- Main half of a chain hoist's centre body; 5,000 a year, outdoors.
- Datum: chain wheel's axis and middle plane. x toward gears; places are (y,z), rearward and up.
- Motor-side half, x −11.5: M6 (±72,−34), (±72,52); 5 mm dowels (−74.5,9), (54,74.5).
- Hanger, straddling both halves, 47.2 gap: M8 (±24,81).
- Bearings: 6005 from x 14.5, on axis; 6002 up to x 29.5, (−36.1,29.3).
- Gear case, x 29.5: M5 (27,−39), (2,51), (39.5,26), (−49,−36.5); 8 mm sleeves round the first two.
- Chain guide, x 14.5, 78 wide, through the bottom wall: M5 (0,−51.5), (0,−72.5); 5 mm dowels (0,−41), (0,−62).
- Gear cover, x 24.5: M5 (±74,−74.5), (±74,71.5).
- Limit plungers: 6 mm, vertical, x 0, y ±47; their E-clips rest at z −70.5, and their 8 mm springs bear from below at z −81. Switches, x 5: M3 (±69.6,−59.2), (±47.4,−48.9).
- Rear glands, x 0: M16 x 1.5, z −8 and 24. Wire bush, 15 x 38: (58.5,−5). Wire clip, x −4: M4 (0,66).
- Load: 8.0 kN downward at y −24.

The brief asks for many fits in one box, with the load entering at the wheel bearing and leaving at the hanger bolts. At 5,000 a year I die-cast it in A380 as a deep tray, open toward the motor half, so one pull of the die forms the room, hubs and bosses. A slide forms the plunger holes from below.

The outer wall is about 3 mm at the joint, the floor 4 mm. A 56 mm hub surrounds the wheel bearing, and ribs lead the pull from it to both hanger bolts. The front bolt lies almost in line with the load: 8,000 / (35 x 8) = 29 N/mm² in its hole, even if this half took everything.

Screw bosses merge into the walls, and small cored pockets thin the heavy corners. Bearing seats, joint faces, dowel holes and sleeve seats are machined, as gears and wheel depend on them. The rear wall is thickened inside for the gland threads.

The model, in build123d:

```python
"""Body. The deep half of the centre body, open toward the motor plate.

It is built along its own z, which is the brief's x; its x is the brief's y, and its y the brief's z.
Names that end in _X, _Y and _Z go by the brief's axes.
"""

import math
from functools import cache
from build123d import *

DRAFT, BLEND, CORNER = 2, 1.2, 2.7  # die castings: draft of cores and bosses, radius at their roots, and in plan
DIE_STOCK = 0.5
BODY_X, BODY_Y, BODY_TOP, BODY_BOTTOM, BODY_R = 23.5, 84, 84, -85, 8
JOINT_X = -11.5  # between body and motor plate
BAND, BAND_X, RAMP = 3, 11.5, 2.5  # the recessed band: depth, end, and its slope up to the rim
LUG_Y, LUG_TOP = 45, 96
WEB, WALL, RIB_ROOT = 4, 3.5, 1.5
FLOOR_X = BODY_X - WEB
NOTCH_X = 14.8
HANGER_HOLE = 8.2
DOWEL_D = 5
DOWEL_DEEP = 9
HANGER_BOLTS = [(-24, 81), (24, 81)]
COVER_SCREWS = [(y, z) for y in (-74, 74) for z in (-74.5, 71.5)]
BODY_SCREWS = [(y, z) for y in (-72, 72) for z in (-34, 52)]
BODY_DOWELS = [(-74.5, 9), (54, 74.5)]
BODY_HUB, SMALL_BOSS, CASE_BOSS_X, COVER_PIN_X = 56, 11, 15, 11
RIM_POCKETS = [(side * y, z) for side in (-1, 1) for y, z in ((19.5, 89.5), (28.5, 89.5), (75.5, 78.5), (79, -80))], 4.5  # core out thick places, under covers and hanger
BOSS_POCKETS = [(side * 75.5, z) for side in (-1, 1) for z in (-34, 52)], 7.5
DOWEL_POCKETS = [(-76, 9), (54, 76)], 6
CORE_PIN = {5: 3.7, 6: 4.5}  # leads of tapped holes
THREAD_DEEP = {3: 6.5, 4: 9, 6: 17}  # of blind holes in the castings
GLANDS_Z = (-8, 24)  # pendant cable and mains cord, in the back wall
GLAND_Y = BODY_Y - BAND - 0.6
GLAND_PAD_Y = 75.6
GLAND_THREAD = 16
GLAND_SEAT = 22.5
CLIP_AT, CLIP_X = (0, 66), -4  # holds the front limit switch's wires
WIRE_WINDOW = (58.5, -5, 15, 38)  # y, z, width and height, into the gear cover
WINDOW_R = 6
WINDOW_DRAFT = 5
GASKET = 1
GASKET_PAD = 9
BEARINGS = {"6005": (25, 47, 12), "6003": (17, 35, 10), "6201": (12, 32, 10), "6002": (15, 32, 9), "6000": (10, 26, 8), "609": (9, 24, 7), "608": (8, 22, 7), "626": (6, 19, 6)}
SEAT_GRIP = 0.015
SEAT_PLAY = 0.012
HOUSED = ("608", "626", "6201")  # these are pressed into their seats and slide on their journals; the others are pressed onto their shafts and slide into their seats
LEAD_IN, END_PLAY = 0.5, 0.2  # at the mouth of a seat, and behind one bearing of each shaft
GUIDE_X = 14.5
GUIDE_Y = 39
WHEEL_END = GUIDE_X + BEARINGS["6005"][2]
GUIDE_SCREWS = [(0, -51.5), (0, -72.5)]
GUIDE_PADS = [(-24, -72.5), (24, -72.5)]
GUIDE_DOWELS = [(0, -41), (0, -62)]
GUIDE_DOWEL_X = 20.5
STAGE_1, STAGE_2, STAGE_3 = (0.7, 11, 84), (1, 11, 52), (1.5, 12, 50)
CENTRES_1, CENTRES_2, CENTRES_3 = (m * (pinion + wheel) / 2 for m, pinion, wheel in (STAGE_1, STAGE_2, STAGE_3))
SECOND_ANGLE = 141
CLUTCH_ANGLE = SECOND_ANGLE + math.degrees(math.acos((CENTRES_1**2 + CENTRES_3**2 - CENTRES_2**2) / (2 * CENTRES_1 * CENTRES_3)))
SECOND_AT = (CENTRES_3 * math.cos(math.radians(SECOND_ANGLE)), CENTRES_3 * math.sin(math.radians(SECOND_ANGLE)))
CLUTCH_AT = (CENTRES_1 * math.cos(math.radians(CLUTCH_ANGLE)), CENTRES_1 * math.sin(math.radians(CLUTCH_ANGLE)))
CASE_X = 29.5
CASE_ROOM = [((0, 0), 40), (SECOND_AT, 27.2), (CLUTCH_AT, 30.2)]  # round the three wheels
CASE_SCREWS = [(27, -39), (2, 51), (39.5, 26), (-49, -36.5)]  # the first two pass through dowel sleeves
SLEEVE_D = 8
SLEEVE_DEEP = 4.2
CASE_WALL, CASE_COLUMN, CASE_EAR = 5, 13.6, 10.3  # at the foot
LID_SCREW = (-58.5, 52)
PLUNGER_Y = 47
PLUNGER_D = 6
PLUNGER_BOSS_TOP = -70.5
PLUNGER_SPRING_TOP = -81
PLUNGER_BOSS, PLUNGER_PAD_X, PLUNGER_POCKETS = (GUIDE_Y + 1.7, PLUNGER_Y + 7), 7, ([(side * PLUNGER_Y, -77.5) for side in (-1, 1)], 7)
PLUNGER_POCKET = 9
PLUNGER_BORES = [Location((side * PLUNGER_Y, BODY_BOTTOM, 0), (-90, 0, 0)) for side in (-1, 1)]
SWITCH_HOLES = [(-11.1, 5.15), (11.1, -5.15)]
SWITCH_X = 5
SWITCH_Y = 58.5
SWITCH_Z = -54
UP = (Align.CENTER, Align.CENTER, Align.MIN)
DOWN = (Align.CENTER, Align.CENTER, Align.MAX)
CUT = Mode.SUBTRACT
REAM_STOCK, REAM_BEYOND = 0.2, 1
COARSE = {2.5: 0.45, 3: 0.5, 4: 0.7, 5: 0.8, 6: 1, 8: 1.25}


def slope(degrees):
    return math.tan(math.radians(degrees))


def polar(radius, degrees):
    return radius * math.cos(math.radians(degrees)), radius * math.sin(math.radians(degrees))


def post(places, d, root, tip, draft=0, mode=Mode.ADD):
    """Bosses, cores or holes along z, d across at the tip and wider at the root by their draft."""
    wide = d + 2 * abs(tip - root) * slope(draft)
    with Locations(*[(*at, min(root, tip)) for at in places]):
        if draft:
            Cone(*((wide / 2, d / 2) if root < tip else (d / 2, wide / 2)), abs(tip - root), align=UP, mode=mode)
        else:
            Cylinder(d / 2, abs(tip - root), align=UP, mode=mode)


def tapped(places, d, mouth, end):
    """Blind tapped holes along z; the drill goes two pitches further."""
    way = math.copysign(1, end - mouth)
    post(places, d, mouth, end, mode=CUT)
    post(places, d - COARSE[d], mouth, end + way * 2 * COARSE[d], mode=CUT)


def reamed(places, d, mouth, end):
    """Blind reamed holes along z; the drill goes further."""
    post(places, d, mouth, end, mode=CUT)
    post(places, d - REAM_STOCK, mouth, end + math.copysign(REAM_BEYOND, end - mouth), mode=CUT)


def rib(start, end, thick, root, tip, draft=DRAFT):
    """A drafted rib between two places, standing along z."""
    (ax, ay), (bx, by) = start, end
    length, wide = math.dist(start, end), thick + 2 * abs(tip - root) * slope(draft)
    with BuildSketch(Plane(origin=(ax, ay, 0), x_dir=(ay - by, bx - ax, 0), z_dir=(bx - ax, by - ay, 0))) as section:
        Polygon((-wide / 2, root), (wide / 2, root), (thick / 2, tip), (-thick / 2, tip), align=None)
    extrude(section.sketch, amount=length, dir=(bx - ax, by - ay, 0))


def drafted(outline, wide, narrow, angle=DRAFT, mode=Mode.ADD):
    """Extrudes an outline, with draft, from the height at which it is widest."""
    prism = Solid.extrude(outline.face(), (0, 0, narrow - wide))
    walls = prism.faces().filter_by(Plane.XY, reverse=True)
    add(Pos(0, 0, wide) * prism.draft(walls, Plane((0, 0, 0), z_dir=(0, 0, narrow - wide)), angle), mode=mode)


def corners(sketch):
    """The sharp corners of a sketch."""
    ends = [(edge @ at, edge % at) for edge in sketch.edges() for at in (0, 1)]
    ways = lambda vertex: [along for at, along in ends if (at - Vector(vertex)).length < 0.001]
    return [vertex for vertex in sketch.vertices() if Vector.cross(*ways(vertex)).length > 0.02]


def blend(part, z, radius=BLEND):
    """Rounds the roots of the walls, ribs and bosses that stand on the floor at z."""
    body, roots = part.part, []
    for floor in body.faces().filter_by(Plane.XY).filter_by_position(Axis.Z, z - 0.001, z + 0.001):
        standing = {edge for face in body.faces() if (face.center().Z - z) * floor.normal_at().Z > 0.01 for edge in face.edges()}
        roots += [edge for edge in floor.edges() if edge in standing]
    add(body.fillet(radius, roots), mode=Mode.REPLACE)


def faced(low, high):
    """Takes off the stock below and above these heights."""
    with Locations((0, 0, low)):
        Box(4 * BODY_Y, 4 * BODY_Y, high - low, align=UP, mode=Mode.INTERSECT)


def seat_diameter(name):
    return BEARINGS[name][1] + (-SEAT_GRIP if name in HOUSED else SEAT_PLAY)


def bearing_seat(at, name, mouth, floor):
    post([at], seat_diameter(name), mouth, floor, mode=CUT)
    post([at], seat_diameter(name), mouth, mouth + math.copysign(LEAD_IN, floor - mouth), 45, CUT)


def cored(places, d, mouth, end, draft=3, tip=0.8):
    """Cast holes, d across at the mouth; a blind one has a rounded tip."""
    with BuildPart(mode=Mode.PRIVATE) as pin:
        post([(0, 0)], d - 2 * abs(end - mouth) * slope(draft), mouth, end, draft)
        if tip:
            fillet(pin.edges().filter_by(GeomType.CIRCLE).sort_by(SortBy.RADIUS)[0], tip)
    with Locations(*places):
        add(pin.part, mode=CUT)


def turned(*points, mode=Mode.ADD):
    """Revolves an outline of (diameter, z) about z."""
    with BuildSketch(Plane.XZ) as outline:
        Polygon(*[(d / 2, z) for d, z in points], align=None)
    revolve(outline.sketch, axis=Axis.Z, mode=mode)


def between(*levels, mode=Mode.ADD):
    """Joins outlines at their heights, (sketch, z), by straight walls."""
    loft([Pos(0, 0, z) * outline.face() for outline, z in levels], ruled=True, mode=mode)


def body_outline(inset=0.0, floor=0.0, corner=1.5):
    side, top, lug, crown, bottom = BODY_Y - inset, BODY_TOP - inset, LUG_Y - inset, LUG_TOP - inset, BODY_BOTTOM + floor
    with BuildSketch() as outline:
        Polygon((-side, bottom), (side, bottom), (side, top), (lug, top), (lug, crown), (-lug, crown), (-lug, top), (-side, top), align=None)
        if corner:
            fillet([v for v in outline.vertices() if abs(v.X) > side - 0.01 and v.Y > 0], BODY_R - inset)
            fillet(corners(outline), corner)
    return outline.sketch


def wall_bosses(places, d, way):
    """Bosses that run into the wall which lies that way."""
    with Locations(*[Vector(*at) + Vector(*way) * d for at in places]):
        SlotCenterToCenter(2 * d, d, rotation=90 * way[1], mode=CUT)


def room_outline(screw_boss, deep):
    """The room in either half of the centre body, at their joint; the deep one has the seats of glands and plungers."""
    plain = body_outline(BAND + WALL, WALL, 0)
    with BuildSketch() as room:
        add(plain)
        wall_bosses(HANGER_BOLTS, HANGER_HOLE + 6, (0, 1))
        wall_bosses(BODY_SCREWS[:2], screw_boss, (-1, 0))
        wall_bosses(BODY_SCREWS[2:], screw_boss, (1, 0))
        wall_bosses(BODY_DOWELS[:1], 2 * DOWEL_D, (-1, 0))
        wall_bosses(BODY_DOWELS[1:], 2 * DOWEL_D, (0, 1))
        with Locations(*[tuple(v + math.copysign(SMALL_BOSS / 2, v) for v in at) for at in COVER_SCREWS]):
            RectangleRounded(2 * SMALL_BOSS, 2 * SMALL_BOSS, SMALL_BOSS / 2, mode=CUT)
        if deep:
            with Locations((GLAND_PAD_Y, sum(GLANDS_Z) / 2)):
                Trapezoid(GLANDS_Z[1] - GLANDS_Z[0] + 28, 4, 45, rotation=90, align=(Align.CENTER, Align.MAX), mode=CUT)
            with Locations(*[(side * sum(PLUNGER_BOSS) / 2, PLUNGER_BOSS_TOP + 0.2) for side in (-1, 1)]):
                Rectangle(PLUNGER_BOSS[1] - PLUNGER_BOSS[0], 20, align=(Align.CENTER, Align.MAX), mode=CUT)
        fillet(corners(room), CORNER)
    return room.sketch


def guide_notch(half, joint, end, draft):
    """Opens the body's bottom wall for the chain guide."""
    with BuildSketch() as notch:
        with Locations((0, BODY_BOTTOM)):
            Rectangle(2 * half, 5 * WALL)
    drafted(notch.sketch, joint, end, draft, CUT)


def guide_spine(width):
    """The boss that takes the guide's dowels and screws."""
    with BuildSketch() as spine:
        SlotCenterPoint((Vector(*GUIDE_DOWELS[0]) + Vector(*GUIDE_SCREWS[1])) / 2, GUIDE_DOWELS[0], width)
    return spine.sketch


def hubs_outline(*hubs):
    """Bearing hubs, (place, diameter), that run into each other."""
    with BuildSketch() as outline:
        for at, d in hubs:
            with Locations(at):
                Circle(d / 2)
        fillet(corners(outline), CORNER)
    return outline.sketch


def case_outline(grow, column=0.0, ear=0.0):
    """The gear case's room, grown all round, with screw columns and the lid screw's ear of those diameters or, if they are negative, less them."""
    circles = [(Vector(*at), r + grow) for at, r in CASE_ROOM]
    normals = [math.degrees(math.atan2((b - a).Y, (b - a).X) - math.acos((ra - rb) / (b - a).length)) for (a, ra), (b, rb) in zip(circles, circles[1:] + circles[:1])]
    with BuildSketch() as outline:
        with BuildLine():
            for k, (at, r) in enumerate(circles):
                following, next_r = circles[(k + 1) % len(circles)]
                CenterArc(at, r, normals[k - 1], (normals[k] - normals[k - 1]) % 360)
                Line(at + Vector(*polar(r, normals[k])), following + Vector(*polar(next_r, normals[k])))
        make_face()
        if column:
            for places, d in ((CASE_SCREWS, column), ([LID_SCREW], ear)):
                with Locations(*places):
                    Circle(abs(d) / 2, mode=Mode.ADD if d > 0 else CUT)
            offset(amount=math.copysign(CORNER, column))
            offset(amount=-math.copysign(CORNER, column))
    return outline.sketch


def window_outline(grow=0.0):
    with BuildSketch() as outline:
        RectangleRounded(*[size + 2 * grow for size in WIRE_WINDOW[2:]], WINDOW_R + grow)
    return outline.sketch


def switch_screws():
    return [(side * (SWITCH_Y - along), SWITCH_Z - across) for side in (-1, 1) for along, across in SWITCH_HOLES]


def hanger_rib(at):
    """Leads the load from the wheel's hub to a hanger bolt; it rises clear of the chain guide."""
    with BuildPart() as part:
        rib((0, 0), at, 2.5, FLOOR_X, JOINT_X)
        turned((BODY_HUB - 8, FLOOR_X), (BODY_HUB - 8, GUIDE_X + 1), (2 * GUIDE_Y, GUIDE_X + 1), (2 * LUG_TOP, JOINT_X), (2 * LUG_TOP, FLOOR_X), mode=Mode.INTERSECT)
    return part.part


@cache
def body_casting():
    joint, pads, top = JOINT_X - DIE_STOCK, GUIDE_X - DIE_STOCK, CASE_X + DIE_STOCK
    main, second, ribs = BEARINGS["6005"][1], BEARINGS["6002"], [hanger_rib(at) for at in HANGER_BOLTS]
    with BuildPart() as body:
        between((body_outline(BAND + 0.45, 0.55), joint), (body_outline(BAND, 0.1), BAND_X), (body_outline(), BAND_X + RAMP), (body_outline(0.3, 0.3), BODY_X))
        drafted(room_outline(12, True), joint, FLOOR_X, mode=CUT)
        # bosses and ribs inside
        post([(0, 0)], BODY_HUB, FLOOR_X, pads, 3)
        post([SECOND_AT], second[1] + 6, FLOOR_X, FLOOR_X - 3, 3)
        drafted(guide_spine(SMALL_BOSS), FLOOR_X, pads, 3)
        post(GUIDE_PADS, 7, FLOOR_X, pads, 3)
        post(CASE_SCREWS, SMALL_BOSS, FLOOR_X, CASE_BOSS_X, 3)
        post(switch_screws(), 7, FLOOR_X, SWITCH_X, DRAFT)
        post([CLIP_AT], 7.5, FLOOR_X, CLIP_X, DRAFT)
        add(ribs)
        fillet([e for e in body.edges(Select.NEW) if e.center().Y > BODY_HUB and e.center().Z < FLOOR_X - 1], RIB_ROOT)
        for at in CASE_SCREWS + GUIDE_SCREWS[1:]:
            rib((0, 0), at, 2.5, FLOOR_X, GUIDE_X + 1, 5)
        blend(body, FLOOR_X)
        guide_notch(PLUNGER_BOSS[0], joint, NOTCH_X, DRAFT)
        # the gear case's seat and the hubs in it
        drafted(case_outline(CASE_WALL + 0.3, CASE_COLUMN + 0.6, CASE_EAR + 0.6), BODY_X, top, 2.5)
        drafted(case_outline(1), top, BODY_X, 4, CUT)
        drafted(hubs_outline(((0, 0), main + 9), (SECOND_AT, second[1] + 8)), BODY_X, top, 3)
        blend(body, BODY_X)
        post(COVER_SCREWS, GASKET_PAD, BODY_X, BODY_X + GASKET, 10)
        # cores
        cored([(0, 0)], main - DIE_STOCK, pads, WHEEL_END - DIE_STOCK)
        cored([(0, 0)], main - 4, WHEEL_END - DIE_STOCK, top, 5, 0)
        cored([SECOND_AT], second[1] - DIE_STOCK, top, CASE_X - second[2] + DIE_STOCK, 3.5)
        cored([SECOND_AT], second[1] - 5, top, CASE_X - second[2] - 0.7, 3.5)
        cored(HANGER_BOLTS, HANGER_HOLE - DIE_STOCK, joint, BODY_X, 1.7, 0)
        cored(COVER_SCREWS, 6.6, joint, COVER_PIN_X, 2, 0)
        cored(COVER_SCREWS, CORE_PIN[5], BODY_X + GASKET, COVER_PIN_X, 2.7, 0)
        cored(BODY_SCREWS, CORE_PIN[6], joint, JOINT_X + 15, 2.5)
        cored(BODY_DOWELS, CORE_PIN[5], joint, JOINT_X + DOWEL_DEEP)
        cored(GUIDE_SCREWS, CORE_PIN[5], pads, BODY_X, 3, 0)
        cored(GUIDE_DOWELS, CORE_PIN[5], pads, GUIDE_DOWEL_X, 4)
        cored(CASE_SCREWS, CORE_PIN[5], top, CASE_BOSS_X, 2.5, 0)
        for pockets, end in ((RIM_POCKETS, 12), (BOSS_POCKETS, 9.5), (DOWEL_POCKETS, 3), (PLUNGER_POCKETS, 7.5)):
            cored(*pockets, BODY_X, end)
        cored(PLUNGER_BORES, PLUNGER_POCKET - DIE_STOCK, 0, PLUNGER_SPRING_TOP - BODY_BOTTOM - DIE_STOCK, 4)
        cored(PLUNGER_BORES, PLUNGER_D - DIE_STOCK, 0, PLUNGER_BOSS_TOP - BODY_BOTTOM - 2)
        drafted(Pos(*WIRE_WINDOW[:2]) * window_outline(), FLOOR_X, BODY_X, WINDOW_DRAFT, CUT)
    return body.part


casting = body_casting()
with BuildPart() as body:
    add(casting)
    faced(JOINT_X, CASE_X)
    post([(0, 0)], BODY_HUB + 1, GUIDE_X - 1, GUIDE_X, mode=CUT)
    extrude(Pos(0, 0, GUIDE_X) * guide_spine(SMALL_BOSS + 1), amount=1, dir=(0, 0, -1), mode=CUT)
    post(GUIDE_PADS, SMALL_BOSS + 1, GUIDE_X - 1, GUIDE_X, mode=CUT)
    with Locations((0, PLUNGER_BOSS_TOP, JOINT_X)):
        Box(2 * PLUNGER_BOSS[1] + 2, 2, PLUNGER_PAD_X - JOINT_X, align=(Align.CENTER, Align.MIN, Align.MIN), mode=CUT)  # seats of the E-clips
    bearing_seat((0, 0), "6005", GUIDE_X, WHEEL_END)
    bearing_seat(SECOND_AT, "6002", CASE_X, CASE_X - BEARINGS["6002"][2] - END_PLAY)
    post(HANGER_BOLTS, HANGER_HOLE, JOINT_X, BODY_X, mode=CUT)
    reamed(BODY_DOWELS, DOWEL_D, JOINT_X, JOINT_X + DOWEL_DEEP)
    reamed(GUIDE_DOWELS, DOWEL_D, GUIDE_X, GUIDE_DOWEL_X)
    post(GUIDE_SCREWS, 5, GUIDE_X, BODY_X, mode=CUT)
    post(CASE_SCREWS, 5, GUIDE_X, CASE_X, mode=CUT)
    post(CASE_SCREWS[:2], SLEEVE_D, CASE_X, CASE_X - SLEEVE_DEEP, mode=CUT)
    tapped(BODY_SCREWS, 6, JOINT_X, JOINT_X + THREAD_DEEP[6])
    post(COVER_SCREWS, 5, BODY_X + GASKET, COVER_PIN_X, mode=CUT)
    tapped([CLIP_AT], 4, CLIP_X, CLIP_X + THREAD_DEEP[4])
    tapped(switch_screws(), 3, SWITCH_X, SWITCH_X + THREAD_DEEP[3])
    with Locations(*PLUNGER_BORES):
        Cylinder(PLUNGER_D / 2, PLUNGER_BOSS_TOP - BODY_BOTTOM + 1, align=UP, mode=CUT)
        Cylinder(PLUNGER_POCKET / 2, PLUNGER_SPRING_TOP - BODY_BOTTOM, align=UP, mode=CUT)
    with Locations(*[Location((GLAND_Y, z, 0), (0, 90, 0)) for z in GLANDS_Z]):
        Cylinder(GLAND_THREAD / 2, 9, align=DOWN, mode=CUT)  # M16 x 1.5
        Cylinder(GLAND_SEAT / 2, 2, align=UP, mode=CUT)

result = body.part
```
